The control panel of a tub-shaped kitchen machine hides in the tub's base band and slides out 38 mm at a push. Heights are from the table, depths from the tub's axis. The band has an outside radius of 188.5 mm, starts at a height of 22 mm and has an opening 100.6 mm wide. Behind it lies a channel, 99.8 mm wide and open from 24.7 to 40.5 mm, whose front ends at a depth of 172 mm. A window in the channel's floor ends at a depth of 129.8 mm, and that edge must stop the drawer when it is out. A push latch meets the back at a depth of 85 mm and a height of 32.5 mm.

Inside goes an 84 × 50 × 1.6 mm board, its top at 32.5 mm, centred at 152 mm and held at 74 × 40 mm. It carries five keys 7.3 mm high, a stop button and ten lamps, all under a film on the top face. A 92 × 84 mm plate closes the underside. Wet fingers press it; 200 a year are needed.

Only the front is ever seen in the closed band, and 200 a year don't pay for a mould, so I mill the drawer from ABS and paint it to match.

It is 99 mm wide, which leaves 0.8 mm a side in the band, and its front is curved to 188.3 mm, just behind the band's face. The front reaches down to 22 mm like the band; the rest stops at 25 mm and slides on the channel's floor. From front to back it measures 103 mm, so 49 mm stay in the channel when it is open.

It is hollow from below, with a 2 mm top and 3 mm sides. The back is 8 mm thick: it takes the latch's pull, a pilot hole for the screw that limits the travel, and a notch for the cable.

Four posts hold the board 5.5 mm below the top, and two more hold the closing plate. The top face lies at 40 mm, so the keys end 0.2 mm under the film. It has five 9.4 mm holes for the keys, a 9 × 16 mm window for the stop button and ten 3 mm holes for the lamps.

CAD program (build123d, mm):

```python
"""Drawer."""

from build123d import *

band_z = 22
band_r = 188.5
drawer_w = 99
drawer_top = 40
drawer_floor = 25
drawer_back = -85
panel_y = -152
panel_z = 30.9
panel_holes = (74, 40)
keys = [(-27.5 + 11 * k, -167) for k in range(5)]
key_window = 9.4
stop_at = (27.5, -168.5)
stop_window = (9, 16)
lamps = [(-27 + 6 * k, -157) for k in range(10)]
drawer_cover_z = 26.8
drawer_posts = ((-36, -116), (36, -116))
board_t = 1.6
panel_lead_at = (20, -32)
LOW = (Align.CENTER, Align.CENTER, Align.MIN)


def corners(size, about=(0, 0)):
    return [(about[0] + i * size[0] / 2, about[1] + j * size[1] / 2) for i in (-1, 1) for j in (-1, 1)]


stop_screw_y = drawer_back - 4
drawer_bosses, stop_pilot = corners(panel_holes, (0, panel_y)), 10.5
drawer_pilots = ((drawer_bosses, panel_z + board_t, 1.7, drawer_top - panel_z - board_t), (drawer_posts, drawer_cover_z + 1, 1.7, 7))


def drawer_face(inset=0):
    with BuildSketch() as face:
        Circle(band_r - 0.2 - inset)
        with Locations((0, drawer_back - inset * 8 / 3)):
            Rectangle(drawer_w - 2 * inset, 200, align=(Align.CENTER, Align.MAX), mode=Mode.INTERSECT)
        fillet(face.vertices(), 3.2 if inset else 0.6)
    return face.sketch


with BuildPart() as drawer:
    extrude(Plane.XY.offset(band_z) * drawer_face(), drawer_top - band_z)
    Cylinder(band_r - 3.2, drawer_floor, align=LOW, mode=Mode.SUBTRACT)
    extrude(Plane.XY.offset(band_z) * drawer_face(3), drawer_top - 2 - band_z, mode=Mode.SUBTRACT)
    for places, z, pilot, depth in drawer_pilots:
        with Locations(*[(*at, z) for at in places]):
            Cylinder(3.5, drawer_top - 1 - z, align=LOW)
            Cylinder(pilot / 2, depth, align=LOW, mode=Mode.SUBTRACT)
    with Locations(*keys):
        Hole(key_window / 2)
    with BuildSketch(Plane.XY.offset(drawer_top)):
        with Locations(stop_at):
            RectangleRounded(*stop_window, 2.7)
    extrude(amount=-2, mode=Mode.SUBTRACT)
    with Locations(*lamps):
        Hole(1.5)
    with Locations((0, stop_screw_y, drawer_floor)):
        Cylinder(1.15, stop_pilot, align=LOW, mode=Mode.SUBTRACT)
    with Locations((panel_lead_at[0], drawer_back - 4, drawer_floor)):
        Box(6.5, 10, 8, align=LOW, mode=Mode.SUBTRACT)  # way for the cable

result = drawer.part
```
